This tank closes over a vacuum pump's core from behind, holds 0.56 L of oil and must keep it below 80 °C in a 40 °C room, with a 370 W motor driving the pump; 3,000 a year, tooling spread over 15,000, width at most 160 mm. From the shaft axis and the tank's front face, four M6 screws (±57 across, 78 up and 59 down) pull it onto a gasketed bracket, and the core is 88 wide, 41 up (55 with its baffle), 59 down and 160 long with its oil valve. The flat roof, 84 up, takes, at (back, across): a 30 mm inlet pipe fixed to the core (35.3, -16), M3 at ±20 across; a 50 mm exhaust can (80.8, 21), M4 at ±19; a 14 mm ballast tube (119.8, 27), M3 at ±12; an M16 x 1.5 filler (144.8, -27); the rear takes an M12 x 1.5 drain and a 27 x 3 mm sight glass 41 up, between 1.5 mm gaskets, under a flat ring held by three M3 at 17 mm radius.

Heat decides the outside. Eight fins a side, 12 mm high, add about 16 x 2 x 12 x 166 mm = 0.064 m² and bring the surface to some 0.16 m². In still air that sheds 10 W/m²K x 0.16 x 40 K = 64 W, about a sixth of the 370 W that the motor can put into the pump, nearly all of which ends as heat. At that load the tank does not hold 80 °C, and the bracket, with some 0.08 m² in the open, sheds only 32 W more. So a fan must blow along both at some 10 m/s, which sheds about 40 W/m²K x 0.24 m² x 40 K = 384 W. The oil temperature is to be tested with the fan, at full load, before the die is ordered.

Thin fins and 15,000 tanks justify a die, in A380. The fins run along the pull, and 0.52° of draft thins their tips from 4 to about 1.3 mm. The side walls grow from 3.5 to 4.2 mm, and the outermost fins are cored from inside, where they would make thick lumps.

Rim and roof are milled flat for their gaskets. The pipe's hole is 32 mm, because the core places the pipe and the tank must not. The end wall is 4 mm, thickened to 7 mm at the glass, so a 5.4 mm deep seat squeezes both gaskets by 20%.

The part in build123d (millimetres):

```python
"""Tank. The shaft's axis is z, running back from the tank's front face; x is across and y up."""

from math import cos, radians, sin
from build123d import *

TOP, BASE, HALF = 84, -73, 63  # outline of bracket and tank flange
PITCH = {3: 0.5, 4: 0.7, 5: 0.8, 6: 1, 10: 1, 12: 1.5, 16: 1.5, 22: 1.5}
SIGHT_TAP = (6, 7)
CLEAR = {3: 3.4, 4: 4.5, 5: 5.5, 6: 6.6}
UP, DOWN = (Align.CENTER, Align.CENTER, Align.MIN), (Align.CENTER, Align.CENTER, Align.MAX)


def polar(r, *angles):
    return [(r * cos(radians(a)), r * sin(radians(a))) for a in angles]


TANK_L, TANK_HALF, TANK_FLOOR, LUG_T, RIM_T, RIM_HALF = 166, 51, -69, 9.3, 6, 58
WALL, ROOF, END_WALL, PAD_T = 3.5, 4, 4, 7
DRAFT_OUT, DRAFT_IN, RIM_STOCK, ROOF_STOCK = 0.52, 0.75, 0.5, 1.8
FINS, FIN_PITCH, FIN_MID, FIN_ROOT, FIN_TIP = 8, 16, 8, 6.6, 4
FIN_END = FIN_PITCH * (FINS - 1) / 2
TANK_SCREWS = [(x, y) for x in (-57, 57) for y in (78, -59)]
LUG_POCKETS = [(x, y) for x in (-56.5, 56.5) for y in (69, -50.5, -67.5)]
GASKET_T, SEAL_T, SQUEEZED = 1.5, 1, 0.8  # flat rubber is drawn free, and fitted at 80%
TANK_X = GASKET_ROOM = GASKET_T * SQUEEZED
SIGHT_Y = 41
SIGHT_D = 21
SIGHT_SCREWS = polar(17, 90, 210, 330)
GLASS_T = 3
GLASS_SEAT = 27.4
GLASS_DEEP = GLASS_T + 2 * GASKET_ROOM
DRAIN_Y, DRAIN_L = -56, 12  # boss
INLET, CAN, BALLAST, FILL = (36.5, -16), (82, 21), (121, 27), (146, -27)  # back from the bracket, which is TANK_X before the tank, and across
INLET_D = 30
INLET_SCREWS = polar(20, 90, 270)
CAN_D = 50
CAN_SCREWS = polar(19, 90, 270)
CAN_GROOVE = (CAN_D - 6.4, CAN_D + 0.4)  # keeps the can's gasket under its rim
BALLAST_D = 14
BALLAST_SCREWS = polar(12, 90, 270)
ROOF_HOLES = [(INLET, INLET_D + 2, INLET_SCREWS, 3), (CAN, 22, CAN_SCREWS, 4), (BALLAST, BALLAST_D + 2, BALLAST_SCREWS, 3)]


def over(y, *places):
    """Places (x, z) on a face that looks up from the shaft."""
    return Locations(*[Location((x, y, z), (-90, 0, 0)) for x, z in places])


def on(z, *places):
    return Locations(*[(x, y, z) for x, y in places])


def under(z, *places):
    return Locations(*[Location((x, y, z), (180, 0, 0)) for x, y in places])


def bore(d, depth):
    Cylinder(d / 2, depth, align=DOWN, mode=Mode.SUBTRACT)


def tapped(d, depth, drilled):
    bore(d, depth)
    bore(d - PITCH[d], drilled)


def inside_corners(edges):
    return [edge for edge in edges if edge.is_interior]


def flat(outline, thickness):
    with BuildPart() as piece:
        extrude(outline, thickness)
    return piece.part


def disc(d, hole=0, screws=(), flats=0):
    with BuildSketch() as outline:
        Circle(d / 2)
        if flats:
            Rectangle(flats, d + 2, mode=Mode.INTERSECT)
        if hole:
            Circle(hole / 2, mode=Mode.SUBTRACT)
        for place in screws:
            with Locations(place):
                Circle(CLEAR[3] / 2, mode=Mode.SUBTRACT)
    return outline.sketch


def make_ring(inside, outside, thickness):
    return flat(disc(outside, inside), thickness)


def tank_flange(top):
    with BuildSketch() as outline:
        with Locations((0, FIN_MID)):
            Rectangle(2 * RIM_HALF, 2 * FIN_END)
        for low, high in ((BASE, FIN_MID - FIN_END), (FIN_MID + FIN_END, top)):
            with Locations((0, (low + high) / 2)):
                Rectangle(2 * HALF, high - low)
    return outline.sketch


def tank_mouth():
    low, high = TANK_FLOOR + WALL, TOP - ROOF
    with BuildSketch() as outline:
        with Locations((0, (low + high) / 2)):
            RectangleRounded(2 * (TANK_HALF - WALL), high - low, 4)
        with Locations((0, FIN_MID)), GridLocations(2 * (TANK_HALF - 5.5), 2 * FIN_END + 4, 2, 2):
            Circle(5)  # the outer fins are cored from inside
    return outline.sketch


def tank_casting():
    rim, inner = Plane.XY.offset(-RIM_STOCK), TANK_L - END_WALL
    side = [(x, FIN_MID - FIN_END + k * FIN_PITCH + y) for k in range(FINS)
            for x, y in ((TANK_HALF, -FIN_ROOT / 2), (HALF, -FIN_TIP / 2), (HALF, FIN_TIP / 2), (TANK_HALF, FIN_ROOT / 2))]
    blend = [(TANK_HALF + 5, FIN_END + 3), (TANK_HALF, FIN_END + 10)]  # the outer fins run into the wall
    side = [(TANK_HALF, TANK_FLOOR), *[(x, FIN_MID - y) for x, y in blend[::-1]], *side[1:-1], *[(x, FIN_MID + y) for x, y in blend],
            (TANK_HALF, TOP + ROOF_STOCK)]
    with BuildPart() as tank:
        with BuildSketch(rim):
            Polygon(*side, *[(-x, y) for x, y in side[::-1]], align=None)
        extrude(amount=TANK_L + RIM_STOCK)
        draft(tank.faces() - tank.faces().filter_by(Plane.XY), rim, DRAFT_OUT)
        fillet(inside_corners(tank.edges().filter_by(lambda edge: edge.length > TANK_L)), 0.8)
        flange = tank_flange(TOP + ROOF_STOCK)
        extrude(rim * flange, RIM_T + RIM_STOCK, taper=1.5)
        with BuildSketch(rim):  # lugs
            add(flange)
            with Locations((0, FIN_MID)):
                Rectangle(2 * HALF, 2 * FIN_END, mode=Mode.SUBTRACT)
                Rectangle(2 * (TANK_HALF - WALL), 4 * FIN_END, mode=Mode.SUBTRACT)
        extrude(amount=LUG_T + RIM_STOCK, taper=1.5)
        with on(-RIM_STOCK, *TANK_SCREWS, *LUG_POCKETS):
            Cone(3, 2.5, RIM_T + 1, align=UP, mode=Mode.SUBTRACT)
        room = extrude(rim * tank_mouth(), inner + RIM_STOCK, taper=DRAFT_IN, mode=Mode.PRIVATE).solid()
        add(room.fillet(1.5, room.edges().group_by(Axis.Z)[-1]), mode=Mode.SUBTRACT)
        with BuildSketch(Plane.XY.offset(inner)), Locations((0, SIGHT_Y)):  # pad and bosses behind glass and drain
            Circle(GLASS_SEAT / 2 + 4)
        extrude(amount=END_WALL - PAD_T, taper=5)
        with on(TANK_L - DRAIN_L, (0, DRAIN_Y)):
            Cone(9, 9.3, DRAIN_L - END_WALL, align=UP)
            Cone(5, 4.7, DRAIN_L - 2.5, align=UP, mode=Mode.SUBTRACT)
        with on(inner, (0, SIGHT_Y)), Locations(*SIGHT_SCREWS):
            Cone(3, 3.5, 5.5, align=DOWN)
        with on(TANK_L, (0, SIGHT_Y)):
            Cone(GLASS_SEAT / 2 - 0.7, GLASS_SEAT / 2 - 0.3, GLASS_DEEP - 0.5, align=DOWN, mode=Mode.SUBTRACT)
    return tank.part


def on_roof(place, pattern=((0, 0),)):
    return [(place[1] + y, place[0] + x - TANK_X) for x, y in pattern]


with BuildPart() as tank:
    add(tank_casting())
    split(bisect_by=Plane.XY)
    split(bisect_by=Plane.XZ.offset(-TOP))
    with under(0, *TANK_SCREWS):
        bore(CLEAR[6], LUG_T)
    for place, d, screws, size in ROOF_HOLES:
        with over(TOP, *on_roof(place)):
            bore(d, PAD_T)
        with over(TOP, *on_roof(place, screws)):
            bore(size, PAD_T)
    with over(TOP - SEAL_T, *on_roof(CAN)):
        add(make_ring(*CAN_GROOVE, SEAL_T), mode=Mode.SUBTRACT)
    with over(TOP, *on_roof(FILL)):
        bore(16, PAD_T)
    with on(TANK_L, (0, SIGHT_Y)):
        bore(SIGHT_D, PAD_T)
        bore(GLASS_SEAT, GLASS_DEEP)
        with Locations(*SIGHT_SCREWS):
            tapped(3, *SIGHT_TAP)
    with on(TANK_L, (0, DRAIN_Y)):
        bore(12, DRAIN_L)

result = tank.part
```
